This is the underside of a self-driving pool cleaner: it closes the body and leads leaves and nuts up to 25 mm high from the nose to a suction tube. With x measured rearward from midway between the axles and z from the floor, it meets the cover at z 87.5, screws to the frame at z 90 (x −85, y ±18 and x 135, y ±45), surrounds the 66 mm tube at x 30, whose end is at z 30, and clears axles at x ±110 and a shaft at x −42.4, all on the seam and up to 17 mm thick. The tyres' inner faces are at y ±89; the shell must let out about 12 l/min from the turbine, drain when the 3 kg cleaner is lifted, and stand sun, chlorine and scraping on the pool's edge, for 20,000 cleaners a year.

Debris decides the shape. Along the middle the belly is arched about 30 mm above the floor from the nose to the mouth, so a 25 mm nut gets under it. Toward the flanks it drops to between 10 and 15 mm, which leads the inflow along the middle. The mouth flares out from the tube's end, with 0.4 mm of clearance round the tube.

ASA stands sun and pool water. The shell is injection moulded with 2 mm walls and flanks leaning 2°, so it draws straight from the mould.

Four deep wells bring the screws up to the frame at z 90, which keeps their heads well away from the floor. Fourteen slots of 26 × 5 mm, in two rows, let the turbine's water out and drain the body. Half-round notches at the seam let the axles and shaft through, so the shell comes off downward with the wheels in place.

CAD program (build123d, mm):

```python
"""Lower shell."""

import functools
import math
from build123d import *

TYRE_D = 175
WHEELBASE = 220
AXLE_Z = TYRE_D / 2
AXLE_X = WHEELBASE / 2
MODULE = 0.8
PINION_TEETH = 13
RING_TEETH = 182
SHAFT_X = -AXLE_X + MODULE * (RING_TEETH - PINION_TEETH) / 2
WELL_Z, WELLS = 90, [(-85, -18), (-85, 18), (135, -45), (135, 45)]
CLEAR = 4
SEAM_Z, BODY_Y, SHELL_WALL, SIDE_LEAN, SHOULDER_R = AXLE_Z, 84, 2, 2, 4
COVER_PROFILES = {
    0: [(-173, SEAM_Z), (-171, 110), (-164, 132), (-150, 151), (-129, 164), (-104, 170), (-78, 171), (-45, 169), (-8, 168), (25, 175), (58, 186),
        (88, 190), (120, 180), (149, 161), (171, 132), (182, SEAM_Z)],
    45: [(-179, SEAM_Z), (-176, 110), (-168, 133), (-153, 152), (-131, 165), (-105, 171), (-78, 172), (-45, 170), (-8, 168), (25, 175), (58, 186),
        (88, 190), (120, 180), (150, 162), (173, 133), (184, SEAM_Z)],
    87: [(-189, SEAM_Z), (-185, 110), (-175, 134), (-160, 154), (-139, 169), (-112, 177), (-80, 178), (-45, 173), (-8, 169), (25, 177), (58, 188),
        (88, 191), (120, 182), (151, 166), (175, 136), (188, SEAM_Z)],
}
BELLY_PROFILES = {  # an arch 30 high leads nuts and pebbles from the nose to the mouth
    0: [(-173, SEAM_Z), (-169, 71), (-159, 55), (-144, 43), (-124, 35), (-100, 31), (-65, 30), (-20, 30), (30, 25), (75, 16), (112, 17),
        (143, 25), (166, 43), (178, 65), (182, SEAM_Z)],
    45: [(-179, SEAM_Z), (-175, 69), (-166, 52), (-151, 37), (-131, 28), (-105, 23), (-67, 22), (-20, 22), (30, 20), (75, 15), (112, 16),
        (144, 24), (168, 42), (180, 65), (184, SEAM_Z)],
    87: [(-189, SEAM_Z), (-186, 66), (-178, 45), (-163, 26), (-142, 14), (-112, 9), (-70, 13), (-20, 15), (30, 15), (75, 15), (113, 14),
        (147, 21), (172, 40), (184, 64), (188, SEAM_Z)],
}
NOTCH_D, MOUTH_D, MOUTH_Z = 19, 92, 37
DRAIN_X, DRAINS, DRAIN_PITCH, DRAIN_SIZE = (-45, 100), 7, 16, (26, 5)
TUBE_X = 30
TUBE_D = 66


def lean(height, degrees=1.0):
    """How far a drafted wall leans over that height."""
    return height * math.tan(math.radians(degrees))


def turned(*profile, at=Plane.XY):
    """The solid that a profile of (radius, height) points sweeps about the z axis of a plane."""
    with BuildPart() as solid:
        with BuildSketch(Plane.XZ):
            Polygon(*profile, align=None)
        revolve(axis=Axis.Z)
    return solid.part.moved(at.location)


def post(d, z0, z1, at=Plane.XY, draft=1.0):
    """A round boss or core pin, d across at z1 and thicker toward its root at z0."""
    return turned((0, z0), (d / 2 + lean(abs(z1 - z0), draft), z0), (d / 2, z1), (0, z1), at=at)


def upright(x, y, z=0):
    return Plane((x, y, z))


def side_profile(side, inset):
    """The body above (side 1) or below (side -1) the seam, before its flanks are cut. It runs on past the seam."""
    profiles = COVER_PROFILES if side > 0 else BELLY_PROFILES
    steps = [0.0]
    for a, b in zip(profiles[0], profiles[0][1:]):
        steps.append(steps[-1] + math.dist(a, b))
    sections = []
    for y in sorted({s * y for y in profiles for s in (-1, 1)}):
        corners = [Vector(x, y, z) for x, z in profiles[abs(y)]]
        line = Edge.make_spline(corners, parameters=steps)
        ways = [line.tangent_at(p) for p in corners]
        points = [p + Vector(t.Z, 0, -t.X) * (side * inset) for p, t in zip(corners, ways)]
        points = [points[0] - ways[0] * 8, *points, points[-1] + ways[-1] * 8]
        curve = Edge.make_spline(points, parameters=[-8, *steps, steps[-1] + 8])
        sections.append(Wire([curve, Edge.make_line(points[-1], points[0])]))
    return Solid.make_loft(sections)


def flanks(side, half_width, degrees):
    """The room between two flanks that lean in from the seam."""
    with BuildPart() as room:
        with BuildSketch(Plane.YZ):
            Polygon(*[(s * (half_width - lean(h, degrees)), SEAM_Z + side * h) for s, h in ((-1, -4), (1, -4), (1, 120), (-1, 120))], align=None)
        extrude(amount=250, both=True)
    return room.part


@functools.cache
def skin(side, inset=0.0):
    """The body above or below the seam, inset from its outside."""
    with BuildPart() as body:
        add(side_profile(side, inset))
        add(flanks(side, BODY_Y - inset, SIDE_LEAN), mode=Mode.INTERSECT)
        fillet(body.edges().sort_by(SortBy.LENGTH)[-2:], SHOULDER_R - inset)
    return body.part


def seam_notches(side):
    """Openings at the seam for the four axles and the drive shaft."""
    r = NOTCH_D / 2
    with BuildPart() as notches:
        with BuildSketch(Plane.XZ):
            for x in (-AXLE_X, SHAFT_X, AXLE_X):
                with Locations((x, SEAM_Z - side * 0.4)):
                    Circle(r + 0.4)
        extrude(amount=150, both=True)
    return notches.part


def belly_hollows(grow=0.0):
    """The suction mouth and the four screw wells."""
    r = TUBE_D / 2 + 0.4 + grow
    mouth = turned((0, 5), (MOUTH_D / 2 + 10 + 1.5 * grow, 5), (r + lean(4), MOUTH_Z - 4 + grow / 2), (r, MOUTH_Z + grow / 2),
        (0, MOUTH_Z + grow / 2), at=upright(TUBE_X, 0))
    return [mouth, *[post(9 + 2 * grow, 0, WELL_Z - SHELL_WALL + grow, upright(x, y)) for x, y in WELLS]]


with BuildPart() as shell:
    add(skin(-1))
    split(bisect_by=Plane.XY.offset(SEAM_Z), keep=Keep.BOTTOM)
    add(skin(-1, SHELL_WALL).cut(*belly_hollows(SHELL_WALL)), mode=Mode.SUBTRACT)
    add([post(9 + 2 * SHELL_WALL, SEAM_Z, WELL_Z, upright(x, y)) for x, y in WELLS])
    add([*belly_hollows(), seam_notches(-1)], mode=Mode.SUBTRACT)
    with BuildSketch():
        with Locations((TUBE_X, 0)):
            Circle(TUBE_D / 2 + 0.4)
        with Locations(*WELLS):
            Circle(CLEAR / 2)
        with Locations(*[(x, 0) for x in DRAIN_X]):
            with GridLocations(1, DRAIN_PITCH, 1, DRAINS):
                SlotOverall(*DRAIN_SIZE)
    extrude(amount=WELL_Z, mode=Mode.SUBTRACT)

result = shell.part
```
